Three sockets on the front of a control cart should sit in a shallow recess, so that passing trolleys don't catch their rims. Design the frame that joins the front sheet to the sheet carrying the sockets.

The front sheet is 2 mm steel with an upright opening of 60 × 156 mm, corners R1. The socket sheet is also 2 mm steel, 68 × 164 mm, centred behind the opening. The two smaller sockets stand 8 and 4 mm forward of their sheet and must lie behind the cart's outer face. The mains inlet's shroud, which ends 24 mm forward of the sheet, may stand out.

Someone will tug at a plug now and then; allow 200 N. The recess is painted with the cabinet, and no gap may let dust in. Twenty are needed each year.

The frame is a closed ring, so I cut it as a 12 mm slice of rectangular steel tube, 64 × 160 with a 2 mm wall. A bent strip would need four bends and a seam. The tube isn't a catalogue size and is made to order, but one metre gives over 60 rings, each with one saw cut.

Inside it measures 60 × 156 with R1 corners, the same as the opening, so the recess has smooth sides without a step. With the front sheet's 2 mm the recess is 14 mm deep. The taller of the two small sockets then ends 6 mm behind the outer face.

The socket sheet stands out 2 mm beyond the ring all round, which leaves a ledge for a weld. The ring has no open corner, but its two joints are welded in stitches, and paint alone doesn't surely close the gaps between them. A bead of paintable seam sealer must go round both joints before the cabinet is painted; then no gap is left for dust. A 200 N tug is a small load for these welds. S235 welds to both sheets and takes the same coat.

CAD program (CadQuery, mm):

```python
"""Pocket wall. It lies flat here: the opening's height runs along y, and z runs from the front sheet (0) back to the socket sheet."""

import cadquery as cq

SKIN = 2
POCKET_W = 60
POCKET_H = 156
POCKET_DEEP = 12

w = POCKET_W + 2 * SKIN
h = POCKET_H + 2 * SKIN
wall = SKIN
length = POCKET_DEEP

outer = cq.Workplane("XY").rect(w, h).extrude(length).edges("|Z").fillet(1.5 * wall)
inner = (
    cq.Workplane("XY")
    .rect(w - 2 * wall, h - 2 * wall)
    .extrude(length)
    .edges("|Z")
    .fillet(0.5 * wall)
)

result = outer.cut(inner)
```
